An optical leak sensor must hang upright in a small well at the rear of a solvent cabinet's sump, and needs a support from the stainless back wall. The sensor weighs 30 g and has an M12 × 1 thread under a 17 mm hexagon, with its tip 68 mm below the hexagon's seat; the tip belongs 87 mm above the floor, on an axis 26 mm in front of the wall's inner face, central in the well's 26 mm bore. An exhaust duct's side stands 30 mm to the left of that axis, isopropanol or PGMEA may splash the support, and the yearly quantity is 60.

The sensor is light, so position matters more than strength: its 10 mm body has only 8 mm of room round it in the well. I use a small angle of 3 mm 304, laser cut, folded once, and welded to the wall by its 30 mm upright leg.

The level leg's top face is set 155 mm above the floor, which brings the tip to 155 - 68 = 87 mm. The leg reaches 42 mm from the wall and is 32 mm wide. That leaves 10 mm of metal beside the M12 hole at both sides and at the free end, and keeps the edge 14 mm from the exhaust duct. The hexagon's corners stay about 10 mm clear of the bend.

The hole is tapped M12 × 1. Three turns in 3 mm are plenty for 30 g, and the sensor screws in from above without a nut underneath.

The model, in CadQuery:

```python
"""Leak bracket. z = 0 is the level leg's underside, 152 mm above the floor; y = 0 is the wall's inner face, and the sensor's axis lies at x = 0."""

import cadquery as cq

PLATE = 3
LEAK_REACH = 26
WIDTH = 32
HEIGHT = 30
LENGTH = LEAK_REACH + 16
BEND = 2 * PLATE  # outside radius; the inside radius is PLATE

# The section of the sheet, bent with an inside radius of PLATE
bracket = (
    cq.Workplane("YZ")
    .moveTo(-LENGTH, 0)
    .lineTo(-BEND, 0)
    .tangentArcPoint((0, BEND), relative=False)
    .lineTo(0, HEIGHT)
    .lineTo(-PLATE, HEIGHT)
    .lineTo(-PLATE, BEND)
    .tangentArcPoint((-BEND, PLATE), relative=False)
    .lineTo(-LENGTH, PLATE)
    .close()
    .extrude(WIDTH / 2, both=True)
)

leak_hole = cq.Workplane("XY").center(0, -LEAK_REACH).circle(12 / 2).extrude(PLATE)

result = bracket.cut(leak_hole)
```
